A hand-held polishing drum needs an elastic air chamber that slides slack into an abrasive sleeve, 89.8 mm inside and 100 mm wide, then grips it at up to 0.69 bar, carries 8 N m and backs at least 75 mm of its width. Measured from the middle, each end is held between a metal ridge (radius 34 to 37, top at 35.5 mm, floor inside it at 34 mm) and a 74 mm plate that closes to 37.8 mm and ends at 40.5 mm; beyond the plate, the space out to radius 37.2 must stay free for a pump head, and nothing may pass 50 mm. It meets oil and metal dust, has to stretch over the 74 mm metal discs when fitted, and is needed 3,000 times a year.

Oil and stretch point to nitrile rubber, 60 to 65 Shore A, without fabric. Compression moulding round a loose core gives the closed shape, and the core leaves through a 65 mm opening.

The barrel is 88 mm across, 89.2 mm over the two parting rings, so it enters the sleeve with 0.6 mm to spare. A 2.5 mm wall swells the last 0.9 mm a side at low pressure, which leaves the rest for grip. Shoulders of 7.5 mm radius leave 85 mm straight.

The clamps lie well inside the ends, so each shoulder folds back into a well 75 mm across. That clears the plate by 0.5 mm a side and leaves the pump its room. Air reaches into the folds, which keeps the edges soft.

The lip is 3 mm thick; closed to 2.3 mm it is squeezed 23%. A bead 1.5 mm wide and 1.5 mm deep drops behind the ridge and stops the lip pulling out. A 3 mm radius on the air side keeps the rubber about 3 mm thick where the lip turns into the well.

The model, in CadQuery:

```python
"""Bladder."""

import cadquery as cq

DRUM_D, DRUM_L, BARREL_L, SHOULDER_R = 88, 100, 83, 7.5
RING_W, RING_H = 0.8, 0.6  # raised rings at the mould's partings
WALL, INSIDE_L, FOLD_R = 2.5, 88, 0.7  # the air reaches into the folds of the shoulders
WELL_D, WELL_EDGE_R = 75, 1  # each shoulder folds back into a well, in which the valve lies sunk
LIP, OPENING_D, BEAD_W, BEAD_H = 3, 65, 1.5, 1.5  # the bead hooks behind the flange's ridge
CORNER_R = 0.5
FLOOR_Z = 34
RING_Z = BARREL_L / 2
RIDGE_D, RIDGE_H = OPENING_D + 2 * BEAD_W, BEAD_H
LIP_Z = FLOOR_Z + RIDGE_H  # the lip's inner face


def corner(radius, height):
    """The corner of a half section at the given radius and height."""
    return cq.selectors.NearestToPointSelector((radius, height, 0))


# Slack, as moulded: fitted, the caps squeeze the lips, and air swells the barrel 0.9 a side onto the sleeve
barrel, well, opening, bead = DRUM_D / 2, WELL_D / 2, OPENING_D / 2, RIDGE_D / 2
end, fold, lip = DRUM_L / 2, INSIDE_L / 2, LIP_Z + LIP
outline = [(barrel, 0), (barrel, end), (well, end), (well, lip), (opening, lip), (opening, FLOOR_Z), (bead, FLOOR_Z), (bead, LIP_Z),
           (well + WALL, LIP_Z), (well + WALL, fold), (barrel - WALL, fold), (barrel - WALL, 0), (barrel, 0)]
section = (
    cq.Sketch()
    .rect(DRUM_D, DRUM_L)
    .vertices()
    .fillet(SHOULDER_R)
    .reset()
    .polygon(outline, mode="i")
    .vertices(corner(well, end) + corner(well, lip))
    .fillet(WELL_EDGE_R)
    .reset()
    .vertices(corner(well + WALL, LIP_Z))
    .fillet(LIP)
    .reset()
    .vertices(corner(well + WALL, fold) + corner(barrel - WALL, fold))
    .fillet(FOLD_R)
    .reset()
    .vertices(corner(bead, FLOOR_Z) + corner(bead, LIP_Z))
    .fillet(CORNER_R)
    .reset()
    .push([(barrel, RING_Z)])
    .slot(2 * RING_H - RING_W, RING_W)
    .reset()
    .clean()
)
bladder = (
    cq.Workplane("XZ")
    .placeSketch(section)
    .revolve(360, (0, 0, 0), (0, 1, 0))
    .mirror("XY", union=True)
)

result = bladder
```
